Two motors send their cables up through an electronics plate to a driver. Something must hold these cables so that vibration does not work their plugs loose.

Take the origin on the plate's top face, on the driver's centre line, 80 mm before the driver's middle; +y points to the driver.

- Each motor has a power cable, 9.5 mm across, and a feedback cable, 6.3 mm. They rise through openings at x ±68, y -43, whose rubber lips are 50 mm across.
- The sockets face up, 33 mm above the plate: power at x ±55, y 80, feedback at x ±25, y 80.
- No cable may bend tighter than four times its diameter.
- The driver's case starts at y 35. Other units stand beyond x ±84. A cover lies 157 mm above the plate.
- The plate is 3 mm thick and may be drilled.
- 60 a year.

The power cable needs a 38 mm bend radius, and its socket faces up. So it has to come over from above and turn down. I hold it 96 mm above the plate, at y 18. That leaves about 68 mm of drop and 62 mm of length for the quarter turn.

One strip of 3 mm 5052 aluminium, laser cut and folded to a Z, gives foot, upright and top. This alloy takes the 4 mm inside bends well. Pairs of slots in the top take a cable tie for each of the four cables, at x ±62 and ±38, close to the line from opening to socket.

The top is 152 mm wide, but the foot only 84. A foot as wide as the top would lie over the rubber lips of the cable openings. Two 4.5 mm holes in the foot take M4 screws, and the sides widen gradually between foot and top.

The part in build123d (millimetres):

```python
"""Tie bar. It holds the cables of two motors on their way to the driver, toward +y."""

from build123d import *

Z = Vector(0, 0, 1)
BOTH = (-1, 1)
CUT = Mode.SUBTRACT
CLEAR = {3: 3.4, 4: 4.5, 5: 5.5, 6: 6.6, 8: 9, 10: 11}
SHEET, BEND_R = 2, 2
TRAY_T = 3
TIE_SLOT = 4.5
TIE_BAR_H = 96
TIE_BAR_R = 4
TIE_BAR_HOLES = [(-30, -15), (30, -15)]
POWER_TIE, FEEDBACK_TIE = (62, 18), (38, 18)


def at(point, way):
    """The place at point whose z axis runs along way."""
    return Plane(origin=point, z_dir=way).location


def boss(points, way, d, length, mode=Mode.ADD):
    with Locations(*[at(p, way) for p in points]):
        Cylinder(d / 2, length, align=(Align.CENTER, Align.CENTER, Align.MIN), mode=mode)


def bore(points, way, d, depth):
    boss(points, way, d, depth, CUT)


def level(spots, z=0, about=(0, 0)):
    return [(about[0] + x, about[1] + y, z) for x, y in spots]


def outline(plane, corners):
    """A sketch through corners (u, v) or (u, v, radius)."""
    with BuildSketch(plane) as sketch:
        with BuildLine():
            Polyline(*[c[:2] for c in corners], close=True)
        make_face()
        for u, v, radius in (c for c in corners if len(c) == 3):
            fillet(sketch.vertices().sort_by_distance((u, v, 0))[0], radius)
    return sketch.sketch


def prism(plane, corners, depth, mode=Mode.ADD):
    extrude(outline(plane, corners), amount=depth, dir=plane.z_dir, mode=mode)


def slots(plane, centres, length, width, depth, angle=0):
    with BuildSketch(plane) as sketch:
        with Locations(*centres):
            SlotOverall(length, width, rotation=angle)
    extrude(sketch.sketch, amount=depth, dir=plane.z_dir, mode=CUT)


def folded(plane, line, start, end, t=SHEET, radius=BEND_R):
    """Sheet bent along line, lying to its left, from start to end along the plane's normal."""
    points = [Vector(*p) for p in line]
    ways = [(b - a).normalized() for a, b in zip(points, points[1:])]
    near, far = [], []
    for p, a, b in zip(points, [ways[0], *ways], [*ways, ways[-1]]):
        q, turn = p + Z.cross(a + b) * (t / (1 + a.dot(b))), a.cross(b).Z
        bent = abs(turn) > 1e-6
        near.append((p.X, p.Y, radius + t * (turn > 0)) if bent else (p.X, p.Y))
        far.append((q.X, q.Y, radius + t * (turn < 0)) if bent else (q.X, q.Y))
    prism(plane.offset(start), near + far[::-1], end - start)


h, foot, top = TIE_BAR_H, 42, 76
half = [(foot, 0), (foot, 20), (top, h - 20), (top, h)]
with BuildPart() as bar:
    folded(Plane.YZ, [(28, h), (0, h), (0, TRAY_T), (-23, TRAY_T)], -top, top, TRAY_T, TIE_BAR_R)
    prism(Plane.XZ.offset(-40), half + [(-x, z) for x, z in half[::-1]], 80, Mode.INTERSECT)
    bore(level(TIE_BAR_HOLES), Z, CLEAR[4], TRAY_T)
    slots(Plane.XY.offset(h), [(s * x + e * TIE_SLOT, y) for x, y in (POWER_TIE, FEEDBACK_TIE) for s in BOTH for e in BOTH], 8, 3, -TRAY_T, 90)

result = bar.part
```
